Under the stainless ceiling of a humid incubator chamber, a 146 mm blower wheel turns anticlockwise seen from above, and this part must gather its air and lead it to the right, past a heater, into a side duct. Measured from the wheel's axis and the ceiling, the wheel reaches 63 mm down; a flat floor plate with the air inlet closes the underside at 67 mm; the outlet is an opening 198 mm wide and 67 mm high in an upright stainless baffle 299.5 mm to the right, centred 12 mm in front of the axis; and the heater, 50 mm long and 150 mm across the stream, is centred 160 mm to the right and 12 mm in front, and hangs 52 mm down. It carries only the floor plate, about 5 N, but meets condensation, and the heater's surface reaches 200 °C; 400 are needed a year.

Air leaves the wheel all round and has to end up in one stream. A single strip of 1 mm stainless 304, 67 mm high and about 912 mm long, is laser-cut and rolled into a U. It is welded to ceiling and floor plate, then passivated. Stainless stands both the condensate and a 200 °C heater close by.

The round end has an outer radius of 100 mm, and its centre lies 12 mm in front of the wheel's axis. The gap to the wheel is therefore 99 − 73 − 12 = 14 mm at the back and 99 − 73 + 12 = 38 mm at the front. It widens in the direction of rotation, as more air joins the stream.

From there two straight walls, 198 mm apart inside, run 299.5 mm to the baffle and meet it at the edges of its opening. They leave 24 mm on either side of the heater. With no step or narrowing, one simple bend is enough.

The model, in build123d:

```python
"""Scroll. Origin: centre of the round end, 12 mm in front of the wheel's axis, at the floor plate's upper face; x points right to the baffle, y to the back, z up to the ceiling at 67."""

from build123d import *

CUT = Mode.SUBTRACT
LINER_T = 1
LINER_Z = (125, 1870)
CEILING = LINER_Z[1] - LINER_T
ROOM_X = 393.5
DUCT_X = ROOM_X + LINER_T
FAN_AT = (95, 511)
SCROLL_R = 100
SCROLL_Z = 1802


def about(size, middle=0):
    return middle - size / 2, middle + size / 2


def strip(across, high, mode=Mode.ADD):
    with Locations((across[0], high[0])):
        Rectangle(across[1] - across[0], high[1] - high[0], align=Align.MIN, mode=mode)


def scroll_outline(inset=0):
    with BuildSketch() as s:
        Circle(SCROLL_R - inset)
        strip((0, DUCT_X - FAN_AT[0]), about(2 * (SCROLL_R - inset)))
    return s.sketch


with BuildPart() as p:
    with BuildSketch():
        add(scroll_outline())
        add(scroll_outline(LINER_T), mode=CUT)
    extrude(amount=CEILING - SCROLL_Z)

result = p.part
```
